Fifty survey drones a year each need a deck for their electronics, between two frames in the pod. With the power board's centre as datum, the front frame's rear face is 47.5 mm ahead and the frame is 5 mm thick; the rear frame's front face is 85 mm aft and it is 3 mm thick. Both have slots 20.2 mm wide, centred 40 mm to each side. The pod's side lips leave about 217 mm of width at the front and 134 mm at the rear, and the deck should back them.

The board has M3 holes at ±60.5 and ±33.5 mm and warms its underside. An autopilot, 90 × 42 mm, stands centred 63 mm aft, and two radios up to 24 × 46 mm beside the board. Leads must go down to a computer below. All this weighs about 0.25 kg, and a hard landing multiplies it by an estimated 20.

Everything sits on one level, so the deck is a flat plate: 3 mm phenolic laminate, cut by laser with all its holes in one go.

Its sides follow the pod's lips and close the joint from inside. Two tabs at each end, 20 mm wide, pass through the frames and place the deck without a jig.

Under the board is an opening of 100 × 56 mm. It lets air reach the board's underside and saves mass, and still leaves the laminate whole round the four 3.4 mm screw holes, behind it for the autopilot and beside it for the radios. Two 12 mm holes, 75 mm from the middle and 24 mm aft, pass the leads.

In a hard landing the load is about 50 N over a 132 mm span: 1,650 N mm. Beside the opening and the two lead holes some 60 mm of width remains, so the stress is about 18 MPa.

The model, in build123d:

```python
"""Avionics deck. Backs the belly's seam and carries the board and the autopilot"""

import math
from bisect import bisect
from functools import cache
from itertools import accumulate
from build123d import *

SKIN = 1.0
BOND = 0.19  # adhesive between a skin and what lies under it
LINER = SKIN + BOND
FIT = 0.1  # play of a bonded slot or socket, each side
PLAY = 0.15
STRIP = 1.2
WEB, SPAR = 3, 5
FRAME_Y = -47.5
THRUST_Z = 312
POD = [(y, 0, half, low, high, n, THRUST_Z) for y, half, low, high, n in [
    (-373, 27, 286, 338, 2), (-366, 42, 278, 346, 2.2), (-351, 57, 271, 353, 2.4), (-325, 74, 264, 361, 2.5), (-287, 92, 256, 370, 2.5),
    (-240, 106, 249, 378, 2.5), (-190, 115, 244, 383, 2.5), (-130, 118, 241, 384, 2.5), (-60, 113, 242, 383, 2.5), (10, 98, 249, 381, 2.5),
    (80, 72, 263, 378, 2.5), (135, 45, 280, 370, 2.4), (172, 25, 292, 344, 2.2), (184, 14, 300, 327, 2)]]
TAIL_JOINT_Y = 88
BOARD_Y = 0
BOARD_HOLES = [(x, y) for x in (-60.5, 60.5) for y in (-33.5, 33.5)]
DECK_HOLE = (75, 24, 12)  # for the computer's leads: x, y, size
DECK_TABS = (40, 20)


def eased(rows, count):
    """Rows at even steps, on curves that pass through the given ones and never overshoot them."""
    steps = [math.dist(a[:5], b[:5]) for a, b in zip(rows, rows[1:])]
    rates = [[(v - u) / h for u, v in zip(a, b)] for a, b, h in zip(rows, rows[1:], steps)]
    slopes = [rates[0], *([2 * p * q / (p + q) if p * q > 0 else 0 for p, q in zip(a, b)] for a, b in zip(rates, rates[1:])), rates[-1]]
    starts, out = [0, *accumulate(steps)], []
    for i in range(count):
        run = i * starts[-1] / (count - 1)
        k = min(bisect(starts, run), len(steps)) - 1
        t, h = (run - starts[k]) / steps[k], steps[k]
        out.append([(1 + 2 * t) * (1 - t) ** 2 * a + t * (1 - t) ** 2 * h * p + t * t * (3 - 2 * t) * b + t * t * (t - 1) * h * q
                    for a, b, p, q in zip(rows[k], rows[k + 1], slopes[k], slopes[k + 1])])
    return out


def between(rows, at):
    """The row at that place, on the straight between its neighbours."""
    k = min(max(bisect([r[0] for r in rows], at), 1), len(rows) - 1)
    a, b = rows[k - 1], rows[k]
    return [u + (v - u) * (at - a[0]) / (b[0] - a[0]) for u, v in zip(a, b)]


def hull_rows(rows, wall, count):
    """Even rows of a streamlined body, or of the room inside its wall."""
    rows, out = eased(rows, count), []
    for k, (y, x, half, low, high, n, mid) in enumerate(rows):
        a, b = rows[max(k - 1, 0)], rows[min(k + 1, count - 1)]
        side, under, over = (wall * math.hypot(1, (b[i] - a[i]) / (b[0] - a[0])) for i in (2, 3, 4))
        if min(half - side, mid - low - under, high - over - mid) > 1.9:
            out.append((y, x, half - side, low + under, high - over, n, mid))
    return out


def curve(points):
    return Edge.make_spline(points, parameters=list(range(len(points))))


def closed(first, second):
    """The outline between two runs of points."""
    ends = [Edge.make_line(a, b) for a, b in ((first[-1], second[-1]), (second[0], first[0])) if (a - b).length > 1e-6]
    return Wire([curve(first), ends[0], curve(second[::-1]), *ends[1:]])


@cache
def pod_rows(wall):
    return hull_rows(POD, wall, 200)


def pod_row(y, wall=0):
    return between(pod_rows(wall), y)


def laid_flat(outline, plane):
    """An outline of the aircraft as a face on the cutting table."""
    face = Face(plane.to_local_coords(outline))
    return face if face.normal_at().Z > 0 else -face


def chine(y0, y1, way):
    """The inside of a shoulder's lip at the height of the deck."""
    return [Vector(way * pod_row(y, LINER + STRIP + PLAY)[2], y) for y in (y0 + (y1 - y0) * k / 8 for k in range(9))]


with BuildPart() as deck:
    with BuildSketch():
        add(laid_flat(closed(*(chine(FRAME_Y + FIT, TAIL_JOINT_Y - WEB - FIT, way) for way in (1, -1))), Plane.XY))
        with Locations(*[(way * DECK_TABS[0], FRAME_Y - SPAR) for way in (1, -1)]):
            Rectangle(DECK_TABS[1], TAIL_JOINT_Y - FRAME_Y + SPAR, align=(Align.CENTER, Align.MIN))
        with Locations(*[(x, BOARD_Y + y) for x, y in BOARD_HOLES]):
            Circle(3.4 / 2, mode=Mode.SUBTRACT)
        with Locations((0, BOARD_Y)):
            RectangleRounded(100, 56, 10, mode=Mode.SUBTRACT)
        with Locations(DECK_HOLE[:2], (-DECK_HOLE[0], DECK_HOLE[1])):
            Circle(DECK_HOLE[2] / 2, mode=Mode.SUBTRACT)
    extrude(amount=WEB)

result = deck.part
```
